A laboratory bottle cap needs an outer ring that gloved hands turn to about 2 N m, drawing a PTFE body onto a GL45 glass neck (DIN 168 thread, 45.3 x 4 mm) with 280 N while the body stands still. With the bottle's rim as datum, the body has a 41 mm flange whose top is 4.4 mm up, then a 33.3 mm neck, then a 34.6 mm bead whose underside is 7.3 mm up; the body is pushed up through the ring once, and must afterwards turn freely in it and stay captive. The ring may reach 22 mm below the rim, meets solvent splashes and temperatures from -15 to 200 °C, and is wanted at 1,500 a year for five years at low unit cost.

At 200 °C polypropylene is molten, so the ring is PPS with 40% glass. Over five years 7,500 rings share one mould, which avoids threading and fluting each ring by machine.

The top is 2.5 mm thick in a 2.9 mm gap, which gives 0.4 mm of end play. Its 34.2 mm opening catches the bead by 0.2 mm a side and still clears the neck by about 0.1 mm at 200 °C, when the PTFE has grown by about 0.9 mm and the opening itself by 0.1 mm. A lead-in below guides the bead.

The ceiling is 25 mm above the foot, so the skirt ends about 21 mm below the rim when tight. The thread starts 8 mm up, above a plain skirt.

Twenty-four flutes, 0.9 mm deep, give grip. They lean in with the 1 degree of draft and run out through the round shoulder, so the mould opens straight. Twelve notches in the foot, hidden behind the rim, hold the ring while the threaded core unscrews.

The model, in CadQuery:

```python
"""Screw ring, crown up; z = 0 is its foot, 20.6 mm below the bottle's rim when tight."""

from math import radians, tan
import cadquery as cq

RIM_D, RIM_H = 54, 5.5
GRIP_D, GRIP_H = 52, 26.4  # across the foot of the flutes; height of their crests
RING_H, CROWN_D = 27.5, 46  # the flat crown; the flutes run out in arches through the round shoulder outside it
OPENING_D, OPENING_LEAD = 34.2, 0.5  # strains the bead by 1.2% as it passes
FLUTES, FLUTE_R, FLUTE_DEPTH, FLUTE_PHASE = 24, 7, 0.9, 12
RING_EDGE, FOOT_R, DRAFT = 0.3, 0.5, 1
GL_D = 45.3
THREAD_Z = 8
SKIRT_D, MOUTH_LEAD, CEILING, CEILING_R = 45.8, 0.6, 25, 0.8
NOTCHES, NOTCH_D = 12, 51  # in the foot; they hold the ring in the mould while its core unscrews
NOTCH_W, NOTCH_H, NOTCH_R, NOTCH_DRAFT = 3, 1.2, 0.5, 5

slope = tan(radians(DRAFT))
crest_r = GRIP_D / 2 - slope * (GRIP_H - RIM_H)

# Grip and top, with flutes that lean in with the draft
ring = (
    cq.Workplane("XZ")
    .moveTo(GRIP_D / 2, RIM_H)
    .lineTo(GL_D / 2, RIM_H)
    .lineTo(GL_D / 2, CEILING - CEILING_R)
    .tangentArcPoint((GL_D / 2 - CEILING_R, CEILING), relative=False)
    .lineTo(OPENING_D / 2 + OPENING_LEAD, CEILING)
    .lineTo(OPENING_D / 2, CEILING + 2 * OPENING_LEAD)
    .lineTo(OPENING_D / 2, RING_H)
    .lineTo(CROWN_D / 2, RING_H)
    .tangentArcPoint((crest_r, GRIP_H), relative=False)
    .close()
    .revolve(360, (0, 0, 0), (0, 1, 0))
)
flute = (
    cq.Workplane("XY")
    .cylinder(2 * RING_H, FLUTE_R)
    .rotate((0, 0, 0), (0, 1, 0), -DRAFT)
    .translate((0, 0, RIM_H))
    .val()
)
flutes = (
    cq.Workplane("XY")
    .polarArray(GRIP_D / 2 - FLUTE_DEPTH + FLUTE_R, FLUTE_PHASE, 360, FLUTES)
    .eachpoint(lambda loc: flute.moved(loc))
)
ring = ring.cut(flutes)
ring = (
    ring.edges()
    .filter(lambda e: e.geomType() != "LINE" and GRIP_H - RING_EDGE < e.Center().z < RING_H - RING_EDGE)
    .fillet(RING_EDGE)
)

# Plain rim, blended into the flutes
rim = (
    cq.Workplane("XZ")
    .polyline([(GL_D / 2, 0), (RIM_D / 2, 0), (RIM_D / 2 - slope * RIM_H, RIM_H), (GL_D / 2, RIM_H)])
    .close()
    .revolve(360, (0, 0, 0), (0, 1, 0))
    .faces(">Z")
    .edges(cq.selectors.RadiusNthSelector(-1))
    .fillet(RING_EDGE)
)
ring = ring.union(rim)
ledge = ring.faces("|Z").faces(">Z[1]").val()
ring = ring.newObject(ledge.innerWires()[0].Edges()).fillet(FOOT_R)

# Mouth and skirt below the thread, and notches in the foot
mouth = (
    cq.Workplane("XZ")
    .polyline([
        (0, 0), (SKIRT_D / 2 + MOUTH_LEAD, 0), (SKIRT_D / 2, MOUTH_LEAD), (GL_D / 2, THREAD_Z), (0, THREAD_Z),
    ])
    .close()
    .revolve(360, (0, 0, 0), (0, 1, 0))
)
tooth = (
    cq.Workplane("XY")
    .placeSketch(cq.Sketch().rect(2 * NOTCH_W, NOTCH_W).vertices().fillet(2 * NOTCH_R))
    .extrude(NOTCH_H, taper=NOTCH_DRAFT)
    .faces(">Z")
    .edges()
    .fillet(NOTCH_R)
    .translate((-NOTCH_W, 0, 0))
    .val()
)
notches = (
    cq.Workplane("XY")
    .polarArray(NOTCH_D / 2, 180 / NOTCHES, 360, NOTCHES)
    .eachpoint(lambda loc: tooth.moved(loc))
)

result = ring.cut(mouth).cut(notches)
```
